- The gripping end of a prosthetic thumb, which presses objects against the fingers.
- Datum: the thumb tip's pivot; x toward the end, z toward the nail side; mm.
- It is bonded to a metal core, 14.6 wide, that reaches forward from a shoulder at x9 to x22, between z−9 and z−1, with 2.5 corner radii.
- The thumb should end between x27 and x35 to meet the index finger.
- Behind it, the thumb's cover ends at x−8, about 23 wide.
- Grip force: up to 35 N, on the palm side near x20. Objects may be wet, greasy or rough.
- Clinics replace worn ones.
- 1,000 a year.

Grip on wet or greasy things calls for a soft skin that oil doesn't attack, so the tip is moulded in NBR. The metal core takes the force, and the rubber only has to spread it and hold.

The pocket follows the core with 0.03 mm all round for adhesive. The body is about 20 mm wide, which leaves some 2.7 mm of rubber at the sides. Toward the palm there is a little over 4 mm near the root and about 3.4 mm at x20, where the grip force acts, so the pad gives and takes the shape of what it presses.

The end lies at x31 and is domed over its last 8 mm. Beyond the core there is 9 mm of solid rubber, soft enough for knocks. The root starts flat against the core's shoulder at x9, which sets its place during bonding.

The outside bulges both ways from its middle, so a two-part mould forms it, with a core for the pocket. A line 0.3 mm deep runs round the pad.

The model, in CadQuery:

```python
"""Thumb tip."""

import math
import cadquery as cq

GLUE = 0.03
BARREL_D = 14.6
BLOCK_W = BARREL_D
CORE_TANG = (9, 22, -9, -1)
THUMB_TIP_ROWS = [(CORE_TANG[0], -10, 10, -13.5, 3.8, 2.6), (17, -10.2, 10.2, -13.3, 3.2, 2.5), (31, -9.2, 9.2, -11.5, 1.5, 2.4)]
THUMB_TIP_DOME, THUMB_PAD_LINE = 8, [(14, -14), (15, -9), (20, -6.5), (22, -1.5), (21, 4)]
LINE_W = 0.6
LINE_DEPTH = 0.3


def section(x, y0, y1, z0, z1, n, mid):
    """The outline across X at x: y0 to y1 wide at height mid, z0 to z1 high. n: 2 an ellipse, 3 full, 6 nearly square."""
    y, half, power, edges = (y0 + y1) / 2, (y1 - y0) / 2, 2 / n, []
    turns = [k * math.pi / 400 for k in range(401)]
    for high in (z1 - mid, z0 - mid):
        rise = [abs(math.sin(t)) ** power if 0 < k < 400 else 0 for k, t in enumerate(turns)]
        fine = [cq.Vector(x, y + half * math.copysign(abs(math.cos(t)) ** power, math.cos(t)), mid + high * r) for t, r in zip(turns, rise)]
        run = [0]
        for a, b in zip(fine, fine[1:]):
            run.append(run[-1] + (b - a).Length)
        points = [fine[0]]
        for k in range(1, 12):
            s = run[-1] * k / 12
            i = sum(r <= s for r in run) - 1
            points.append(fine[i] + (fine[i + 1] - fine[i]) * ((s - run[i]) / (run[i + 1] - run[i])))
        points.append(fine[-1])
        ways = [cq.Vector(0, 0, math.copysign(run[-1] / 12, way * high)) for way in (1, -1)]
        edges.append(cq.Edge.makeSpline(points, tangents=ways, parameters=list(range(13)), scale=False))
    return cq.Wire.assembleEdges(edges)


def rounded(s, depth):
    """Rows that close the end s over depth with a dome."""
    x, y0, y1, z0, z1, n, mid = s
    y, out = (y0 + y1) / 2, []
    for f in (0.12, 0.2, 0.3, 0.4, 0.5, 0.6, 0.7, 0.8, 0.87, 0.93, 0.97, 0.99, 1):
        out.append((x + depth * (1 - math.sqrt(1 - f * f)), y + (y0 - y) * f, y + (y1 - y) * f, mid + (z0 - mid) * f, mid + (z1 - mid) * f, n, mid))
    return out


def even(rows):
    """Rows at even steps, on curves that pass through the given ones and never overshoot them: a loft through uneven sections bulges."""
    steps = [math.hypot(b[0] - a[0], max(abs(v - u) for u, v in zip(a[1:5], b[1:5]))) for a, b in zip(rows, rows[1:])]
    rates = [[(v - u) / h for u, v in zip(a, b)] for a, b, h in zip(rows, rows[1:], steps)]
    slopes = [rates[0], *([2 * p * q / (p + q) if p * q > 0 else 0 for p, q in zip(a, b)] for a, b in zip(rates, rates[1:])), rates[-1]]
    out, count = [], 26
    for i in range(count):
        s, k = i * sum(steps) / (count - 1), 0
        while k < len(steps) - 1 and s > steps[k]:
            s, k = s - steps[k], k + 1
        t, h = s / steps[k], steps[k]
        out.append([(1 + 2 * t) * (1 - t) ** 2 * a + t * (1 - t) ** 2 * h * p + t * t * (3 - 2 * t) * b + t * t * (t - 1) * h * q for a, b, p, q in zip(rows[k], rows[k + 1], slopes[k], slopes[k + 1])])
    return out


def laid(rows, wall, end, past):
    rows = [(*r, (r[3] + r[4]) / 2) for r in rows]
    if wall:
        slope = lambda k, i: (rows[min(k + 1, len(rows) - 1)][i] - rows[max(k - 1, 0)][i]) / (rows[min(k + 1, len(rows) - 1)][0] - rows[max(k - 1, 0)][0])
        rows = [(r[0], *(r[i] + wall * math.hypot(1, slope(k, i)) * (1 if i % 2 else -1) for i in range(1, 5)), *r[5:]) for k, r in enumerate(rows)]
        rows[0] = (rows[0][0] - past, *rows[0][1:])
    last = (rows[-1][0] - wall, *rows[-1][1:])
    return even(rows[:-1] + rounded(last, -max(end - wall, 1))[::-1])


def body(rows, end, wall=0.0, past=1.0):
    """A smooth solid along X through rows (x, y0, y1, z0, z1, n), square at the first x and closed by a dome of depth end inside the last x.
    With wall: the room inside, which runs past the open end."""
    return cq.Workplane(obj=cq.Solid.makeLoft([section(*r) for r in laid(rows, wall, end, past)]))


def core_tang(play=0):
    x0, x1, z0, z1 = CORE_TANG
    return (
        cq.Workplane("XY", origin=((x0 + x1 - 4) / 2, 0, (z0 + z1) / 2))
        .box(x1 - x0 + 4 + 2 * play, BLOCK_W + 2 * play, z1 - z0 + 2 * play)
        .edges("|Y")
        .fillet(2.5 + play)
    )


def thumb_tip_forms():
    pocket = core_tang(GLUE)
    line = (
        cq.Workplane("XZ")
        .polyline([(x + LINE_W, z - LINE_W / 2) for x, z in THUMB_PAD_LINE] + THUMB_PAD_LINE[::-1])
        .close()
        .extrude(BLOCK_W, both=True)
        .cut(body(THUMB_TIP_ROWS, THUMB_TIP_DOME, wall=LINE_DEPTH))
    )
    outside = body(THUMB_TIP_ROWS, THUMB_TIP_DOME).cut(line)
    return outside, pocket


outside, pocket = thumb_tip_forms()
result = outside.cut(pocket)
```
